A float on the cable of a pool robot holds the cable's first length up, clear of the machine. It is made of two equal halves closed round the cable, and this is the half.

Take the cable's axis as datum, with the joint plane through it.
- Cable: 14 mm, with a soft foamed jacket. The float must grip it and not slide, but the jacket must not be cut.
- Inside sits a foam core, also in halves. It sits at the middle of the float, 43.5 mm long at the joint and 41 mm at the crown, domed to 35.9 mm radius, with a 14 mm way for the cable. The two core halves give the whole lift, 1.5 N.

The float gets pulled under to 4 m, so water must enter and leave freely. It bumps along tile and lies in the sun. It should have no corner that catches on steps or ladders. 40,000 halves a year.

Since the foam gives the lift, the shell needn't be watertight, and depth doesn't load it. Slots 1.2 to 1.8 mm wide stand at three stations. The middle ones lie over the foam core, so water goes in and out through those 39 mm each side of it. There the slots next to the joint start 25 mm out from the cable's axis: the room inside is 28.3 mm in radius, so slots that start at 28 mm would hardly break through. All slots run along the mould's opening direction, so no slides are needed.

The shape is half an egg, 128 mm long and 76 mm across, with no corner to catch. PP with a 2 mm wall is light, slightly buoyant itself and tough enough for knocks. It must be a UV-stabilised grade, since plain PP turns brittle in the sun. It also welds well, which closes the two halves at the rim. An ultrasonic weld needs a ridge to start from, which a flat rim lacks, so the rim has one on the pins' side, 0.5 mm high and 1 mm wide; the turned twin brings the ridge for the other side. It ends 2 mm short of the cable, to keep the melt off the jacket.

Two ribs, 1.6 mm thick and 48 mm each side of the middle, grip the cable. Their bore is 12.4 mm, so they press 0.8 mm into the jacket all round. The shell's ends have the same bore. Sharp edges on these bores could cut the soft jacket, most of all at the ends, where the cable bends. So they are rounded: to 1 mm radius outside at the ends, and to 0.5 mm inside the ends and on the ribs.

Each half has two pins on one side of the cable and two sockets on the other. Turned over, a half fits its twin, so one mould makes both.

CAD program (CadQuery, mm):

```python
"""Float half."""

import math
import cadquery as cq

DRAFT = 0.7  # degrees, on the ribs; posts, pins, sockets and slots have 0.55
CABLE_D = 14
FLOAT_L = 128
FLOAT_D = 76
FLOAT_WALL = 2
FLOAT_SLOTS = (-39, 0, 39)
FLOAT_PIN = (48, 14)
FLOAT_BITE = 0.8
FLOAT_ROUNDS = (0.5, 1)  # on the edges of the cable's bores: on ribs and inside the ends, and outside at the ends
FLOAT_RIDGE = (1, 0.5)  # the weld ridge's width and height


def tan(degrees):
    return math.tan(math.radians(degrees))


def boss(spots, d, root, tip, draft=0.55):
    """Round bosses or pockets, d across at the tip and wider by their draft at the root."""
    radii = (d / 2 + abs(tip - root) * tan(draft), d / 2)[::1 if tip > root else -1]
    cone = cq.Solid.makeCone(*radii, abs(tip - root))
    return cq.Workplane("XY", origin=(0, 0, min(root, tip))).pushPoints(spots).eachpoint(cone)


def block(u0, u1, v0, v1, root, tip, draft=DRAFT):
    """A rib or pocket of this size at the tip, wider by its draft at the root above it."""
    grow = (root - tip) * tan(draft)
    width, depth = abs(u1 - u0), abs(v1 - v0)
    return (
        cq.Workplane("XY", origin=((u0 + u1) / 2, (v0 + v1) / 2, tip))
        .rect(width, depth)
        .workplane(offset=root - tip)
        .rect(width + 2 * grow, depth + 2 * grow)
        .loft(ruled=True)
    )


def pair(spot):
    return [(-spot[0], spot[1]), (spot[0], spot[1])]


def half_egg(wall):
    a, b = FLOAT_L / 2 + 1 - wall, FLOAT_D / 2 - wall
    return (
        cq.Workplane("XY")
        .moveTo(a, 0)
        .ellipseArc(a, b, 0, 180)
        .close()
        .revolve(180, (0, 0, 0), (1, 0, 0))
    )


def rim_loft(crest, foot, height):
    """The rim's outline, moved in by crest at the ridge's crest and by foot at the joint."""
    a, b = FLOAT_L / 2 + 1, FLOAT_D / 2
    return (
        cq.Workplane("XY", origin=(0, 0, -height))
        .ellipse(a - crest, b - crest)
        .workplane(offset=height)
        .ellipse(a - foot, b - foot)
        .loft(ruled=True)
    )


def cut_float_slots(body):
    for at in FLOAT_SLOTS:
        r = FLOAT_D / 2 * math.sqrt(1 - (2 * at / FLOAT_L) ** 2)
        for side in (-1, 1):
            for near, far in ((0.5, 0.75), (0.83, 1.05)):
                body = body.cut(block(at - 0.6, at + 0.6, side * near * r, side * far * r, 45, 3, draft=0.55))
    return body


def on_bore(edge, near, far):
    """Whether an edge runs round the cable's bore, this far from the middle."""
    p = edge.positionAt(0.5)
    return near < abs(p.x) < far and p.z > 1 and abs(math.hypot(p.y, p.z) - CABLE_D / 2 + FLOAT_BITE) < 0.01


x, y = FLOAT_PIN
room = (
    half_egg(FLOAT_WALL)
    .cut(boss(pair((x, y)), 4, 30, -1))
    .cut(boss(pair((x, -y)), 6.6, 30, -1))
)
for side in (-1, 1):  # ribs that bite the cable
    room = room.cut(block(side * x - 0.8, side * x + 0.8, -y, y, 30, -1))

# starts the weld on the pins' side; its crest is 0.1 wide, and it ends 2 short of the cable
middle, (width, height) = FLOAT_WALL / 2, FLOAT_RIDGE
ridge_end = CABLE_D / 2 + 2
ridge = (
    rim_loft(middle - 0.05, middle - width / 2, height)
    .cut(rim_loft(middle + 0.05, middle + width / 2, height))
    .cut(
        cq.Workplane("XY", origin=(0, -FLOAT_D, 0))
        .box(2 * FLOAT_L, FLOAT_D + ridge_end, 2, centered=(True, False, True))
    )
)

bore = cq.Workplane("YZ").circle(CABLE_D / 2 - FLOAT_BITE).extrude(FLOAT_L, both=True)
half = half_egg(0).cut(room).cut(bore)
for r, near, far in ((FLOAT_ROUNDS[0], 0, FLOAT_L / 2), (FLOAT_ROUNDS[1], FLOAT_L / 2, FLOAT_L)):  # spares the jacket; the edges along the joint lie flush on the twin's
    half = half.edges().filter(lambda edge: on_bore(edge, near, far)).fillet(r)
half = half.union(boss(pair((x, y)), 3.42, 1, -7))
half = half.cut(boss(pair((x, -y)), 3.18, -0.1, 17))
half = cut_float_slots(half)
half = half.union(ridge)

result = half
```
